Behind the exoskeleton's knee, the hard sleeve at the top of the shank swings toward the thigh cover as the knee bends to 110°. To keep 25 mm between hard parts there, the sleeve's rear corner has been cut away. That leaves a notch 15 mm deep, open toward the thigh and at the top, with a flat seat across its lower end, about 28 mm from the thigh cover at 110°. The sleeve's rear wall stops 23 mm above the seat, but a visor on its outer face goes on to 29 mm.

Fill the notch so that the sleeve looks whole, but a trapped finger can push its way free. Heights count outboard from the leg's datum plane: the sleeve's outer face stands at 67 mm by the seat and at 80 mm 27 mm further up. The seat starts at 16 mm, and the filling may start at −2 mm. It must stay below that face, but may stand out by up to 5 mm at the sleeve's rounded rear edge. Sixty a year, indoors, wiped clean.

Only a soft part can fill this notch without bringing the pinch back, so it is a foam block, bonded to the flat seat at its lower end.

I cut it from 15 mm sheet, the depth of the notch, so one profile gives the whole shape. The profile is 27 mm long, so it just clears the thigh cover at 110°. It starts at −2 mm, so its first 18 mm lie inboard of the seat and are not bonded; the other 48 mm by the seat hold it. Its outer edge slopes from 64 mm at the seat to 77 mm at the upper end. That follows the sleeve's flare and stays 2 to 3 mm below its outer face all along. The straight cut leaves a square edge, which stands out a few millimetres at the sleeve's rounded one. The profile's corners have radii of 2 and 3 mm, so the block has no points to tear, but the edges round both sheet faces stay square. The same block turned over serves the other leg.

The part in build123d (millimetres):

```python
"""Knee bumper. Soft foam in place of the sleeve's rear corner: it fills the gap that closes behind the knee, and gives way to a finger.

X runs from the seat toward the knee, Y outboard from the leg's datum plane, Z through the sheet.
"""

from build123d import *

ARM_Z = -2
BUMPER_L = 27
BUMPER_T = 15
BUMPER_TOP = (64, 77)


def pad(sketch, z0, z1, on=Plane.XY, mode=Mode.ADD):
    extrude(on.offset(z0) * sketch, z1 - z0, dir=on.z_dir, mode=mode)


def outline(corners):
    """A polygon of corners (x, y) or (x, y, radius)."""
    area = sum(a[0] * b[1] - b[0] * a[1] for a, b in zip(corners, corners[1:] + corners[:1]))
    with BuildSketch() as sketch:
        Polygon(*[c[:2] for c in corners][::1 if area > 0 else -1], align=None)
        for x, y, r in (c for c in corners if len(c) == 3):
            fillet(sketch.vertices().sort_by_distance((x, y, 0))[0], r)
    return sketch.sketch


flat = outline([(0, ARM_Z, 3), (BUMPER_L, ARM_Z, 3), (BUMPER_L, BUMPER_TOP[1], 2), (0, BUMPER_TOP[0], 2)])
thickness = BUMPER_T

with BuildPart() as piece:
    pad(flat, 0, thickness)

result = piece.part
```
